- Carries the sealed electronics box, a payload deck and a fuse holder above the battery in an ocean buoy.
- Positions count from the tray's middle.
- Below: four threaded M6 posts at (±105, ±45) mm. The battery's strap ends 19 mm beneath the tray.
- Electronics box: 160 x 220 mm base, held by M5 screws at (±64, ±120), put in from above. Nothing can be held from below once the tray is in.
- Payload deck: four M6 posts at (±87, ±85), screwed on from below on the bench.
- Fuse holder: M3 screws at (108, 31) and (108, -7), where a hand reaches it through the hatch.
- Load: 33 N on the payload posts and about 15 N from the box. Allow three times this for waves.
- Mass up here costs stability.
- Damp, salty air; 60 a year.

All the neighbours meet this part in one plane, so a flat laser-cut sheet does the job without a bend. Aluminium 5052 resists the salty air; 3 mm is enough thickness for the small threads.

The worst section is at a frame post, where about 53 mm of width is left: 53 x 3² / 6 = 80 mm³. With three times the weight, a payload post brings 25 N at 40 mm and a box screw 11 N at 75 mm. That is 1,825 / 80 = 23 MPa, far below yield.

Two windows of 120 x 90 mm lie under the box, whose own floor spans them. They take out about 170 g high in the buoy. The 30 mm bridge between them ties the two sides together.

Clinch nuts pressed in from below take the box's screws, so one hand can fit them from above. The fuse holder's holes are tapped directly in the sheet.

CAD program (build123d, mm):

```python
"""Equipment tray."""

from build123d import *

CLEAR = {2.5: 2.9, 3: 3.4, 4: 4.5, 5: 5.5, 6: 6.6, 8: 8.4, 10: 10.2, 12: 12.2, 16: 16.25, 20: 20.5}
POST_X = 105
POST_Y = 45
CLINCH_HOLE = 6.4
TRAY_X, TRAY_Y, TRAY_CLIP_X, TRAY_CLIP_Y, TRAY_T = 120, 132, 80, 65, 3
FUSE_AT = (108, 12)
FUSE_HOLES = 38
PAYLOAD_POST_X = 87
PAYLOAD_POST_Y = 85
BOX_EAR_X = 64
BOX_EAR_Y = 120


def corners(x, y):
    return [(sx * x, sy * y) for sx, sy in ((1, 1), (-1, 1), (-1, -1), (1, -1))]


FUSE_SCREWS = [(FUSE_AT[0], FUSE_AT[1] + side * FUSE_HOLES / 2) for side in (1, -1)]
PAYLOAD_POSTS = corners(PAYLOAD_POST_X, PAYLOAD_POST_Y)

with BuildPart() as tray:
    with BuildSketch() as plan:
        side = [(TRAY_CLIP_X, -TRAY_Y), (TRAY_X, -TRAY_CLIP_Y), (TRAY_X, TRAY_CLIP_Y), (TRAY_CLIP_X, TRAY_Y)]
        Polygon(*side, *[(-x, -y) for x, y in side], align=None)
        fillet(plan.vertices(), 10)
        with GridLocations(0, 120, 1, 2):
            RectangleRounded(120, 90, 15, mode=Mode.SUBTRACT)
        for centres, diameter in ((corners(POST_X, POST_Y) + PAYLOAD_POSTS, CLEAR[6]), (corners(BOX_EAR_X, BOX_EAR_Y), CLINCH_HOLE), (FUSE_SCREWS, 3)):
            with Locations(*centres):
                Circle(diameter / 2, mode=Mode.SUBTRACT)
    extrude(amount=TRAY_T)

result = tray.part
```
